A carousel of acid-filled tubes turns on this upright shaft. Heights are from the lower bearing's underside.

Two 6205 bearings (25 x 52 x 15) sit at 0 to 15 and 55 to 70 mm, with a loose spacer between their inner rings. Below them a 6 mm spacer ring, 25.2 mm in the bore, and then the belt pulley, at -26 to -6, bore 20, with a keyway for a 6 x 6 x 14 key. The carousel's hub starts at 91 mm. It is 29 high, also with a 20 mm bore and the same key, and must be clamped down from above. A V-ring seal for a 30 mm shaft runs at 83 to 89.

Loads: 140 N down, 6 N m of drive, and 31 N m of tilt at the hub if the tube lift jams under the rim. Splashes reach the top end. The bearings' inner rings must not shift on the shaft. 120 a year.

One shoulder settles the stack. A 30 mm diameter from 70 to 91 mm rests on the upper bearing's inner ring, carries the V-ring, which is stretched on and turns with it, and ends in the hub's seat. From below, a nut on an M16 x 1.5 thread draws pulley, spacers and both inner rings up against it, so that none of them can shift.

The shaft steps down to 25 mm for the bearings, 20 for the pulley and 16 for the thread, so everything below the shoulder slides on from one end. The hub's seat at the top is 20 mm too. The shaft ends 2 mm below the hub's top, so that an M6 screw and washer pull the hub down and not the shaft.

The weakest loaded section is the upper keyway: 31 N m on about 640 mm³ is 48 MPa. The 6 N m puts 600 N on a key, which is light.

Stainless 303 turns well and stands brief splashes, though less well than 316. It is turned from both ends, 165 mm long, and the 3.5 mm deep keyways are milled.

CAD program (FreeCAD, mm):

```python
"""Spindle, its lower end on z = 0; the lower bearing's underside is at z = 47.

The constants' heights count from the floor, where that underside is at 486.
"""

import FreeCAD as App
import Part
from FreeCAD import Vector

PITCH = {3: 0.5, 4: 0.7, 5: 0.8, 6: 1, 8: 1.25, 12: 1.75}
END_THREAD = 12
BELT_Z = 470
PULLEY_W = 20
PULLEY_Z = BELT_Z - PULLEY_W / 2
BEARINGS_Z, MAIN_BEARING = (486, 541), (25, 52, 15)  # 6205
BARREL_Z = (483, 561)
SEAT_FIT = 20
NUT_END, HUB_Z, SPINDLE_TOP, SEAL_D = 439, 577, 604, 30
KEY, KEYS_Z, KEY_DEEP = (6, 14), (470, 591), 3.5  # DIN 6885
NZ = Vector(0, 0, -1)


def drill(shape, points, way, d, depth):
    return shape.cut([Part.makeCylinder(d / 2, depth, p, way) for p in points])


def tap_blind(shape, points, way, m, depth):
    """A blind thread, drilled three pitches deeper."""
    shape = drill(shape, points, way, m, depth)
    return drill(shape, points, way, m - PITCH[m], depth + 3 * PITCH[m])


def turned(*profile):
    """Revolves (diameter, z) corners about z."""
    points = [Vector(d / 2, 0, z) for d, z in profile]
    face = Part.Face(Part.makePolygon(points + points[:1]))
    return face.revolve(Vector(0, 0, 0), Vector(0, 0, 1), 360)


def keyway(x, z):
    """A round-ended slot along z, centred on height z, cut outwards from x."""
    r, h = KEY[0] / 2, (KEY[1] - KEY[0]) / 2
    a, b = Vector(x, -r, z - h), Vector(x, r, z - h)
    c, d = Vector(x, r, z + h), Vector(x, -r, z + h)
    wire = Part.Wire([
        Part.Arc(a, Vector(x, 0, z - h - r), b).toShape(),
        Part.LineSegment(b, c).toShape(),
        Part.Arc(c, Vector(x, 0, z + h + r), d).toShape(),
        Part.LineSegment(d, a).toShape(),
    ])
    return Part.Face(wire).extrude(Vector(KEY[0], 0, 0))


CLIP_Z = BEARINGS_Z[1] + MAIN_BEARING[2]
SPINDLE_THREAD = (16, 1.5, 19)  # diameter, pitch, length

seat, journal, m = SEAT_FIT - 0.02, MAIN_BEARING[0] + 0.01, SPINDLE_THREAD[0]  # to be turned to h6 and k6; the seat is drawn 0.007 below h6
run, step, collar, clip, hub, top = SPINDLE_THREAD[2], PULLEY_Z + 1 - NUT_END, BARREL_Z[0] - NUT_END, CLIP_Z - NUT_END, HUB_Z - NUT_END, SPINDLE_TOP - NUT_END
part = turned((0, 0), (m - 2, 0), (m, 1), (m, run), (m - 2.4, run), (m - 2.4, step), (seat - 1, step), (seat, step + 0.5), (seat, collar), (journal - 1.5, collar), (journal, collar + 1.5),
              (journal, clip), (SEAL_D, clip), (SEAL_D, hub - 1), (SEAL_D - 1, hub), (seat, hub), (seat, top - 1), (seat - 2, top), (0, top))
part = part.cut([keyway(SEAT_FIT / 2 - KEY_DEEP, z - NUT_END) for z in KEYS_Z])
part = tap_blind(part, [Vector(0, 0, top)], NZ, 6, END_THREAD)

result = part
Part.show(result)
```
